One upright seal for the doors of an air shower, two to a door, 1,200 a year. It is bonded to the jamb's stop, and the same piece should serve left and right.

Across the jamb, measure from its reveal toward the doorway. The stop's face is flat from 3 to 17. The shut leaf's edge is at 6.5, and its back stands 5 in front of the stop.

On the hinge side, the pin is at 3.25, 52 in front of the stop. As the door closes, the leaf's back corner therefore sweeps across the seal toward the reveal.

Similar seals run along the sill and the head. Their outer edges lie 8 above the floor and 8 below the head, which are 1,939.5 apart, and the corners must close. The door shuts itself with only about 13 N m at the hinge, so the seal has to yield easily. Expect 5 to 40 °C and daily wiping with 70% isopropanol.

A closer with little torque calls for a lip that bends, not a solid strip that must be crushed. The section is a V with walls of 1, extruded in silicone, which stands the isopropanol.

It is 6.5 high when free. The gap is 5, so the shut leaf bends the lip by 1.5.

The foot begins 8 from the reveal and the V is 9 wide, so it ends at 17, where the stop's flat ends. About 7.5 of the foot is flat for bonding.

The lip rises at 30° and points toward the reveal. The leaf's corner moves that way as it closes and smooths the lip down; a lip turned the other way would be caught at its free edge.

Both ends are cut at 45° to meet the cross seals. The outer edge is 1,939.5 − 16 = 1,923.5 long. Turned end for end, the piece fits the other jamb.

The part in build123d (millimetres):

```python
"""Jamb gasket, drawn free. x = 0 is its outer edge, 8 from the reveal, and -x runs toward the doorway;
y = 0 is the middle of its length, and z = 0 the stop's face."""

import math
from build123d import *

HEIGHT = 2100
FLOOR = 27
ROOF_BAND = 100
EAVES = HEIGHT - ROOF_BAND
FRAME_FACE = 33.5
SOFFIT = EAVES - FRAME_FACE
GASKET_W, GASKET_H, GASKET_R, GASKET_WALL, GASKET_RISE, GASKET_IN = 9, 6.5, 0.5, 1, 30, 8
GASKET_LOW = FLOOR + 8
GASKET_TOP = SOFFIT - GASKET_IN
LEAF_T = 40


def folded(points, t, plane=Plane.XY, radii=None):
    """Section of a bent strip of thickness t: one face follows the points, the material lies on their left, inside radii are t unless given."""
    face = [Vector(p) for p in points]
    ways = [(b - a).normalized() for a, b in zip(face, face[1:])]
    left = [Vector(-w.Y, w.X) for w in (ways[0], *ways, ways[-1])]
    back = [p + (a + b) * t / (1 + a.dot(b)) for p, a, b in zip(face, left, left[1:])]
    with BuildSketch(plane) as section:
        with BuildLine():
            for side, corners in ((1, face), (-1, back)):
                at = corners[0]
                for corner, a, b, r in zip(corners[1:], ways, ways[1:], radii or [t] * len(ways)):
                    turn = a.cross(b).Z
                    reach = (r + t if turn * side > 0 else r) * abs(turn) / (1 + a.dot(b))
                    Line(at, corner - a * reach)
                    at = TangentArc(corner - a * reach, corner + b * reach, tangent=a) @ 1
                Line(at, corners[-1])
            Line(face[0], back[0])
            Line(face[-1], back[-1])
        make_face()
    return section.sketch


def mitre(length):
    """Cuts both ends of a bar along y at 45 degrees: it has this length at x = 0 and shortens toward -x."""
    with BuildSketch() as keep:
        Polygon((-length / 2, 0), (length / 2, -length), (length / 2, length), align=None)
    extrude(keep.sketch, LEAF_T, both=True, mode=Mode.INTERSECT)


length = GASKET_TOP - GASKET_LOW

rise = math.radians(GASKET_RISE)
apex = -GASKET_W - (GASKET_R + GASKET_WALL) * (1 / math.tan(rise / 2) - 1)
points = [(apex + GASKET_H / math.tan(rise), GASKET_H), (apex, 0), (0, 0)]
with BuildPart() as gasket:
    extrude(folded(points, GASKET_WALL, Plane.XZ, [GASKET_R]), length / 2, both=True)
    mitre(length)

result = gasket.part
```
